An 8.8 kg vacuum pump stands on this part, which joins its centre bracket to four rubber feet, each 20 mm across and 10 mm high with a 4.3 mm hole for a 4.2 x 13 mm tapping screw, which reaches 10.2 mm into the part. Measured rearward from the bracket's front face and sideways from the middle plane, two bracket rails run from 0 to 58 mm at ±17 mm, their undersides 22 mm above the floor, with M5 threads at 22 and 48 mm; the feet sit at -7 mm, ±36 mm, and at 150 mm, ±41 mm. With 20,000 made a year and a width limit of 124 mm, it must carry 24 N on the rear feet at rest, or all 86 N when set down rear first, without touching the motor: its fins hang 1.5 mm above the rails' undersides, its cowl, from 168 mm on, 1 mm, and it may reach an estimated 90 °C.

The rear feet stand 92 mm behind the rails, so the base is a cantilever under a hot motor, with 1 mm to spare over a flat top. A 3 mm plate alone would bend about 24 x 92³ / (3 x 6,000 x 250) = 4 mm at rest and touch the fins. A 2.5 mm skirt and four lengthwise ribs, 9 mm deep but the middle two 6 mm under the motor, make it roughly 16 times as stiff. Set down rear first, it bears 86 x 92 / 470 = 17 MPa and bends 86 x 92³ / (3 x 6,000 x 4,000) = 0.9 mm at the feet and 1.2 mm under the cowl, where a flat top would leave only 1 mm and touch the cowl by 0.2 mm. Hot nylon, about half as stiff, would bend some 2.4 mm there and touch the fins too. So a trough 36 mm wide and 3 mm deep runs along the top from just behind the rails to the rear edge, and the plate steps down beneath it; the 4,000 mm⁴ in the sum is for this stepped section. It leaves 4 mm under the cowl and 4.5 mm under the fins, so the hot base still clears the cowl by 4 - 2.4 = 1.6 mm. Seats under the rails would also make room, but would lift them above their 22 mm. That clearance is to be tested, hot too.

Glass-filled nylon suits the warmth and the oil, and 20,000 a year pays for a mould. Every pocket opens downward, the trough opens upward and every hole runs straight through, so the mould needs no slides.

Rails and feet fix the height at 12 mm. Over each foot, a 20 mm ring with a wall of about 2 mm surrounds a 9 mm screw post, where a solid boss would sink.

The part in FreeCAD (millimetres):

```python
"""Base. z = 0 is its underside, 10 mm above the floor; y runs rearward from the bracket's front face, x sideways from the middle plane."""

import math

import FreeCAD as App
import Part
from FreeCAD import Vector

AXIS = 78  # shaft above the floor
SOLE = -56
BASE_X = 17
BASE_YS = (22, 48)
BASE_PLAN, FOOT_H, BASE_WALL = [(45, -25), (56.5, -11), (56.5, 156), (45, 170)], 10, 3
BASE_H = AXIS + SOLE - FOOT_H
FEET = [(-36, -7), (36, -7), (-41, 150), (41, 150)]
TROUGH_X, TROUGH_Y, TROUGH_DEPTH = 18, 60, 3  # half width, front end and depth; keeps the bent base off the motor


def mirrored(half):
    return [*half, *[(-x, y) for x, y in reversed(half)]]


def outline(points, radius, inset=0, z=0):
    """Wire of an anticlockwise convex polygon with rounded corners, moved inwards by inset."""
    corners = []
    for i, point in enumerate(points):
        p = Vector(*point, z)
        a = p - Vector(*points[i - 1], z)
        b = Vector(*points[(i + 1) % len(points)], z) - p
        n1 = Vector(a.y, -a.x, 0).normalize()
        n2 = Vector(b.y, -b.x, 0).normalize()
        centre = p - (n1 + n2) * (radius / (1 + n1.dot(n2)))
        middle = (n1 + n2).normalize()
        corners.append([centre + n * (radius - inset) for n in (n1, middle, n2)])
    edges = []
    for i, corner in enumerate(corners):
        following = corners[(i + 1) % len(corners)]
        edges.append(Part.Arc(*corner).toShape())
        edges.append(Part.LineSegment(corner[2], following[0]).toShape())
    return Part.Wire(edges)


def tapered(points, radius, inset, height, draft):
    top_inset = inset + height * math.tan(math.radians(draft))
    return Part.makeLoft([outline(points, radius, inset), outline(points, radius, top_inset, height)], True, True)


def pad(x0, x1, y0, y1, z, height, draft):
    d = abs(height) * math.tan(math.radians(draft))
    wires = []
    for inset, level in ((0, z), (d, z + height)):
        a, b, c, e = x0 + inset, x1 - inset, y0 + inset, y1 - inset
        wires.append(Part.makePolygon([Vector(x, y, level) for x, y in ((a, c), (b, c), (b, e), (a, e), (a, c))]))
    return Part.makeLoft(wires, True, True)


def bosses(places, z, d, height, draft=1.5):
    end = d / 2 - abs(height) * math.tan(math.radians(draft))
    return [Part.makeCone(d / 2, end, abs(height), Vector(x, y, z), Vector(0, 0, height)) for x, y in places]


def holes(places, d, depth, way=(0, 0, -1)):
    return [Part.makeCylinder(d / 2, depth, Vector(*p), Vector(*way)) for p in places]


under = BASE_H - BASE_WALL
plan = mirrored(BASE_PLAN)
base = tapered(plan, 5, 0, BASE_H, 1.5)
base = base.makeFillet(2, [e for e in base.Edges if e.CenterOfMass.z > BASE_H - 0.01])

cavity = tapered(plan, 5, BASE_WALL - 0.5, under, 1.5)
for x in (FEET[0][0], -10, 10, FEET[1][0]):
    y0, y1 = (FEET[0][1] + 8, 128) if abs(x) > 10 else (-20, 180)
    cavity = cavity.cut(pad(x - 1.1, x + 1.1, y0, y1, under, -under, 1))
for y in (35, 62, 95, 128):
    cavity = cavity.cut(pad(-60, 60, y - 1.1, y + 1.1, under, -under, 1))
# the plate steps down under the trough
cavity = cavity.cut(pad(-TROUGH_X - BASE_WALL, TROUGH_X + BASE_WALL, TROUGH_Y - BASE_WALL, 180, under, -TROUGH_DEPTH, 1))
base = base.cut(cavity)
base = base.cut(pad(-TROUGH_X, TROUGH_X, TROUGH_Y, 180, BASE_H + 1, -TROUGH_DEPTH - 1, 1))

base = base.fuse(bosses(FEET, under, 20, -under, 1)).removeSplitter()
base = base.cut(bosses(FEET, 0, 16, under, 1))
base = base.fuse(bosses(FEET, under, 9, -under, 1)).removeSplitter()
base = base.cut(bosses(FEET, 0, 3.5, BASE_H, 0.6))
base = base.cut(holes([(x, y, BASE_H) for x in (-BASE_X, BASE_X) for y in BASE_YS], 5.5, BASE_WALL))

result = base.removeSplitter()
Part.show(result)
```
